- Cushions the forward end stop of a robot's shoulder joint. It sits on the front edge of the moving arm and lands on a sloping painted casting.
- Datum: the seat's centre, where the arm has an M3 thread square to the seat; x runs up the arm, y outward.
- When the joint must stop, the casting's flat face stands 10.6 mm from the datum. The gap grows by 0.14 mm for each mm in x, and by the same in y. The casting ends at a rim that crosses the pad from x 15, y -2.5 to x -1, y 7.5, with nothing beyond it toward +x and +y; the rim's rounding takes the last 2 mm of the flat.
- The drive can press with 333 N m at a lever of 64 mm: 5.2 kN.
- No metal may touch the casting.
- Coolant mist and oil; replaced with a hex key.
- 500 a year.

A flat pad would meet the slope on one corner. I therefore cut the top to the casting's plane, about 8° in each direction, so that all of it that has the flat beneath it lands at once. The corner toward +x and +y hangs past the casting's rim. The pad is 10.6 mm high in the middle.

Its outline is a stretched hexagon, 40 × 16 mm. The landing face keeps about 375 mm² after draft and the screw's hole, but some 105 mm² of that lie past the casting's flat. The other 270 mm² take the load, so 5.2 kN makes 19 MPa. TPU of 95 Shore A is chosen to bear that and still give; a test must confirm it, on a face with the same rim.

The M3 head sits on a 2 mm web at the bottom of a 6 mm hole. Its top lies about 5 mm below the landing face, which is the room for squeeze before steel could touch.

A double slope and a sunk hole come free in a mould, so the pad is injection moulded, parted at its seat. Two pockets in the seat, 6.5 mm deep, thin the thickest section.

The part in build123d (millimetres):

```python
"""J2 stop pad."""

import math
from build123d import *

X, Y, Z = Vector(1, 0, 0), Vector(0, 1, 0), Vector(0, 0, 1)
BOTH = (1, -1)
SHOULDER_X, SHOULDER_Z = 30, 375
UPPER_ARM = 340
TRAVEL = {"J1": (-165, 165), "J2": (-85, 125), "J3": (-185, 55), "J4": (-190, 190), "J5": (-115, 115), "J6": (-360, 360)}
DRAFT = 0.02  # per mm of draw, a little over 1 degree
CLEARANCE = {3: 3.4, 4: 4.5, 5: 5.5, 6: 6.6, 8: 9, 10: 11}
OVERRUN = 1.5  # degrees beyond each end of the travel at which the stops of J2 and J3 touch
LEDGE_Z = 271
SHELF_Z = 305
SHELF_SLOPE = (68, 20)
CHEEK_Y = 58
SEAM_Y = 98
CHEEK_LEAN = 5
CHEEK_LOW_R, CHEEK_TOP_R, WAIST_R = 65, 58, 760
PAD_Z, PAD_Y, PAD, PAD_WEB = 64, -66, (40, 16), 2  # J2's forward stop: a wedge of 95 Shore A that lands flat on the shelf's slope


def seat(point, out, along=None):
    """The place at a point with its z along out."""
    out = out.normalized()
    along = along or (Y if abs(out.X) > 0.9 else X)
    return Plane(point, along - out * along.dot(out), out).location


def polygon(points):
    return Face(Wire.make_polygon(points))


def post(point, out, radius, length, slope=0.0):
    """A cylinder, or with a slope a drafted boss, standing on a point."""
    plane = Plane(seat(point, out))
    return Solid.make_cone(radius, radius - slope * length, length, plane) if slope else Solid.make_cylinder(radius, length, plane)


def on_j2(y):
    return Vector(SHOULDER_X, y, SHOULDER_Z)


ARM_BACK, ARM_FORWARD = (Pos(on_j2(0)) * Rot(0, end - s * OVERRUN, 0) for end, s in zip(TRAVEL["J2"], BOTH))  # the upper arm at its stops


def waist_centre():
    """Centre of the hollow arc that touches both round ends of a cheek."""
    low, top = CHEEK_LOW_R + WAIST_R, CHEEK_TOP_R + WAIST_R
    z = (low ** 2 - top ** 2 + UPPER_ARM ** 2) / (2 * UPPER_ARM)
    return Vector(math.sqrt(low ** 2 - z ** 2), z)


def cheek_edge(z, by=0):
    """Half the width of a cheek at a height, that far inside its outline."""
    return waist_centre().X - math.sqrt((WAIST_R + by) ** 2 - (z - waist_centre().Y) ** 2)


def pad_seat():
    """Where the J2 stop pad lies on the right cheek's front edge."""
    lean = CHEEK_LEAN / (SEAM_Y - CHEEK_Y)
    x = cheek_edge(PAD_Z, lean * (-PAD_Y - CHEEK_Y))
    out = Vector(1, -lean, (waist_centre().Y - PAD_Z) / WAIST_R).normalized()
    return seat((x, PAD_Y, PAD_Z), out, out.cross(Y))


def stop_pad_body():
    slope = Vector(SHELF_Z - LEDGE_Z, 0, SHELF_SLOPE[0] - SHELF_SLOPE[1]).normalized() - Y * DRAFT
    landing = (ARM_FORWARD * pad_seat()).inverse() * seat((SHELF_SLOPE[0], 0, LEDGE_Z), slope)
    tip, half = PAD[0] / 2, PAD[1] / 2
    with BuildPart() as pad:
        extrude(polygon([(tip, 0), (half, half), (-half, half), (-tip, 0), (-half, -half), (half, -half)]), PAD[1], taper=3)
        split(bisect_by=Plane(landing))
    return pad.part


def stop_pad_hole():
    return [post((0, 0, 0), Z, CLEARANCE[3] / 2, PAD_WEB), post(Z * PAD_WEB, Z, 3, PAD[1], -DRAFT)]


def stop_pad_cores():
    """Pockets in the pad's seat."""
    return [post(X * s * PAD[0] / 4, Z, 2.5, 6.5, 2 * DRAFT) for s in BOTH]


with BuildPart() as pad:
    add(stop_pad_body())
    add(stop_pad_hole() + stop_pad_cores(), mode=Mode.SUBTRACT)

result = pad.part
```
